A drone's rotor arm turns by 90° on a ground steel pin of 5.97 mm each time it is folded by hand, and this part is the bearing between that pin and the arm's aluminium tongue. The tongue is 12 mm wide, rounded to a radius of 7 mm about the pin's axis, and runs in a fork 12.4 mm wide; its hole will be reamed to suit. In flight the joint stands still under up to 4.0 kN, mud and spray reach it, nobody will grease it, and 3,000 are needed a year.

Slow turning by hand and a high standing load call for a plain bearing. Phosphor bronze bears both, and it doesn't rust when the joint is hosed.

I make it the full 12 mm of the tongue, because length is what lowers the pressure: 4.0 kN over 6 x 12 mm2 is 56 MPa. It ends flush, so the fork's cheeks keep their clearance.

An outside of 8 mm gives a 1 mm wall and leaves 3 mm of aluminium round it in the knuckle. It is turned 0.04 mm over the hole for a press fit, with a small chamfer at the leading end. Pressing closes the bore by about 0.03 mm, so I ream it to 6.05 beforehand. That leaves about 0.05 mm of play on the pin, with no reaming after assembly.

The part in CadQuery (millimetres):

```python
"""Fold bush."""

import cadquery as cq

TONGUE_W = 12
PIN_D = 6
BUSH_D = 8


def turn(profile):
    """Revolves corners (diameter, z) about Z."""
    points = [(d / 2, z) for d, z in profile]
    return cq.Workplane("XZ").polyline(points).close().revolve(360, (0, 0, 0), (0, 1, 0))


def bush_profile():
    """The bore closes by 0.03 when it is pressed in."""
    d, bore = BUSH_D + 0.04, PIN_D + 0.05
    return [(bore, TONGUE_W), (d - 0.6, TONGUE_W), (d, TONGUE_W - 0.6), (d, 0), (bore, 0)]


bush = turn(bush_profile())

result = bush
```
